- Pumps gas downward in a DN200 turbomolecular pump at 27,000 rpm, anticlockwise seen from above; 120 a year.
- Datum: the rotor's seating face, z up. It rests on an oil slinger, 20 mm across, from z -11 to 0. Shaft: 1:12 taper, 14.05 mm at z 0, narrowing upward, with an M12 nut and 34 mm washer.
- A fixed column stands inside, 90 mm across up to z -8 and 80 mm across up to z -3.
- Eight stator rows in rings of 231 mm bore:
  - 4 mm thick from z -73, -62 and -51, inner radius 85 mm, blades at 20°;
  - 6 mm thick from z -40, -24 and -8, radius 71 mm, 30°;
  - 10 mm thick from z 8 and 34, radius 56 mm, 40°.
- Below them, a grooved drag stator of 169 mm bore, z -129 to -81.
- Must be balanced in two planes on its own bearings, and come off without force on the blades.

At 27,000 rpm any joint in the rotor is a risk, so hub, blades and drag skirt are one piece of 7075-T6, turned and then milled on five axes.

The tips, at 114.5 mm radius, run at 324 m/s and clear the rings by 1 mm. The 5 mm skirt has a hoop stress of density x speed² = 2,810 x 230² = 149 MPa. The alloy yields near 500 in bar up to 100 mm thick, but below 400 in a blank as thick as this rotor's, and in plate over 120 mm even below 300. The 138 blades of the three lowest rows pull with 1.15 kN each, which adds 32 MPa to the hub's own 115 there. The bore bears more: 0.05 mm tight on a steel taper of 13.2 mm mean diameter, it is pressed with 169 MPa, an equivalent stress of some 300. So the blank must be rough-turned, hollows and bore too, before its heat treatment. No wall is then over 90 mm thick, and the thin web round the bore comes near the full 500.

Each row runs 1 mm from the stators next to it, and its blades lean against those of the stator below at the same angle. The skirt runs 0.5 mm from the drag stator.

The nut draws the hub 0.6 mm up the taper, which makes it 0.05 mm tight. Four M6 threads in the 20 mm web take a puller.

Two rings of twelve M3 threads, in the top face and between the two lowest blade rows, hold trim screws for balancing.

CAD program (build123d, mm):

```python
"""Turbo rotor. Eight blade rows and a drag skirt in one piece; a puller in the web's blind threads bears on the shaft's end and lifts it off."""

import math
from collections import namedtuple
from build123d import *

Screw = namedtuple("Screw", "size length")
Thread = namedtuple("Thread", "d pitch length")
Tube = namedtuple("Tube", "outside bore length")
Stage = namedtuple("Stage", "rows root blades angle thick rotor stator")


def polar(radius, angle):
    return radius * math.cos(math.radians(angle)), radius * math.sin(math.radians(angle))


def circle(diameter, count, start=0):
    return [polar(diameter / 2, start + 360 * k / count) for k in range(count)]


def tan(angle):
    return math.tan(math.radians(angle))


PITCH = {3: 0.5, 4: 0.7, 5: 0.8, 6: 1, 8: 1.25, 10: 1.5, 12: 1.75, 16: 2}
CENTRE = [(0, 0)]
COLUMN_H = 164
SLINGER = Tube(20, 15.05, 11)
ROTOR_Z = COLUMN_H + SLINGER.length
ROTOR_WEB = 20
ROTOR_BORE = 14
ROTOR_TAPER = 1 / 12
PULLER_HOLES, PULLER_THREAD = circle(48, 4), Thread(6, 1, 12)
TIP_R = 114.5
BLADE_GAP = 1
BLADE_LAND = 0.5
SKIRT_WALL = 5
SKIRT_Z = 44
OUTLET_STAGE = Stage(rows=3, root=84, blades=46, angle=20, thick=1.2, rotor=5, stator=4)
MIDDLE_STAGE = Stage(rows=3, root=70, blades=40, angle=30, thick=1.5, rotor=8, stator=6)
INLET_STAGE = Stage(rows=2, root=55, blades=28, angle=40, thick=2, rotor=14, stator=10)
STACK_Z = 102


def stage_pitch(stage):
    return stage.rotor + stage.stator + 2 * BLADE_GAP


STACK = [stage for stage in (OUTLET_STAGE, MIDDLE_STAGE, INLET_STAGE) for _ in range(stage.rows)]
LEVELS = [(stage, STACK_Z + sum(map(stage_pitch, STACK[:k]))) for k, stage in enumerate(STACK)]
STACK_TOP = STACK_Z + sum(map(stage_pitch, STACK))
ROTOR_ROWS = [(stage, z + stage.stator + BLADE_GAP - ROTOR_Z) for stage, z in LEVELS]
TRIM_SCREW, TRIM_TAP_L, TRIM_PLACES, TRIM_CIRCLE = Screw(3, 4), 5, 12, 90
UPPER_TRIM_Z, LOWER_TRIM_Z = STACK_TOP - BLADE_GAP - ROTOR_Z, LEVELS[1][1] + OUTLET_STAGE.stator / 2 - ROTOR_Z


def turn(profile, mode=Mode.ADD, on=Plane.XY):
    """Revolves (radius, height) or (radius, height, corner radius) points about the plane's normal."""
    revolve(outline(profile, Plane(on.origin, on.x_dir, -on.y_dir)), Axis(on.origin, on.z_dir), mode=mode)


def outline(points, on=Plane.XY):
    with BuildSketch(on) as sketch:
        with BuildLine():
            Polyline(*[point[:2] for point in points], close=True)
        make_face()
        for x, y, radius in (point for point in points if len(point) == 3):
            fillet(sketch.vertices().sort_by_distance((x, y, 0))[0], radius)
    return sketch.sketch


def prism(points, z0, z1, on=Plane.XY, mode=Mode.ADD):
    return extrude(outline(points, on.offset(z0)), z1 - z0, dir=on.z_dir, mode=mode)


def disc(d, z0, z1, at=CENTRE, on=Plane.XY, bore=0, mode=Mode.ADD):
    with BuildSketch(on.offset(z0)) as sketch:
        with Locations(*at):
            Circle(d / 2)
            if bore:
                Circle(bore / 2, mode=Mode.SUBTRACT)
    extrude(sketch.sketch, z1 - z0, dir=on.z_dir, mode=mode)


def drill(d, z0, z1, at=CENTRE, on=Plane.XY, bore=0):
    disc(d, z0, z1, at, on, bore, Mode.SUBTRACT)


def tap(size, face, depth, at=CENTRE, on=Plane.XY, pitch=None):
    """A blind thread from the face, with its core hole two and a half pitches deeper."""
    pitch = pitch or PITCH[size]
    drill(size, face, face + depth, at, on)
    drill(round(size - pitch, 1), face, face + depth + math.copysign(2.5 * pitch, depth), at, on)


def around(shape, count, start=0, mode=Mode.ADD):
    with PolarLocations(0, count, start):
        add(shape, mode=mode)


def radial(angle, z=0):
    """A plane on the axis that looks outward at this angle; its y runs along the axis."""
    return Plane((0, 0, z), (*polar(1, angle + 90), 0), (*polar(1, angle), 0))


def blade(r0, r1, z0, height, angle, thick, land=BLADE_LAND):
    """A flat blade along x, with a land on both edges; a positive angle puts its upper edge ahead when it turns anticlockwise."""
    slope, way = tan(abs(angle)), math.copysign(1, angle)
    lean, half = height / 2 / slope, thick / 2 / math.sin(math.radians(abs(angle)))
    nose = lean + half - land / slope
    edge = [(nose, height / 2 - land), (nose, height / 2), (lean - half, height / 2)]
    return prism([(side * way * y, z0 + height / 2 + side * z) for side in (1, -1) for y, z in edge], r0, r1, Plane.YZ, Mode.PRIVATE)


def rotor_bell():
    """The hub and the drag skirt; the origin is the face that sits on the oil slinger."""
    tops = {stage: z + stage_pitch(stage) - BLADE_GAP - ROTOR_Z for stage, z in LEVELS}
    low, middle, high = tops
    skirt, hollow, small_end = SKIRT_Z - ROTOR_Z, STACK_Z - ROTOR_Z, (ROTOR_BORE - ROTOR_WEB * ROTOR_TAPER) / 2
    with BuildPart() as bell:
        turn([(low.root, skirt), (low.root, tops[low]), (middle.root, tops[low]), (middle.root, tops[middle]), (high.root, tops[middle]),
              (high.root, tops[high]), (36, tops[high]), (36, ROTOR_WEB, 6), (small_end, ROTOR_WEB), (ROTOR_BORE / 2, 0), (48, 0, 3),
              (48, tops[low] - 6), (62, tops[low] - 6, 6), (62, hollow), (low.root - SKIRT_WALL, hollow, 6), (low.root - SKIRT_WALL, skirt)])
    return bell.part


def trim_seats(count):
    """Planes on the hub, looking outward, at so many of the lower trim threads."""
    return [radial(360 * k / count, LOWER_TRIM_Z).offset(OUTLET_STAGE.root) for k in range(count)]


with BuildPart() as piece:
    add(rotor_bell())
    tap(PULLER_THREAD.d, ROTOR_WEB, -PULLER_THREAD.length, PULLER_HOLES)
    tap(TRIM_SCREW.size, UPPER_TRIM_Z, -TRIM_TAP_L, circle(TRIM_CIRCLE, TRIM_PLACES))
    for seat in trim_seats(TRIM_PLACES):
        tap(TRIM_SCREW.size, 0, -TRIM_TAP_L, on=seat)
    for stage, z in ROTOR_ROWS:
        around(blade(stage.root - 3, TIP_R + 1, z, stage.rotor, stage.angle, stage.thick), stage.blades)
    disc(2 * TIP_R, -ROTOR_Z, STACK_TOP, mode=Mode.INTERSECT)

result = piece.part
```
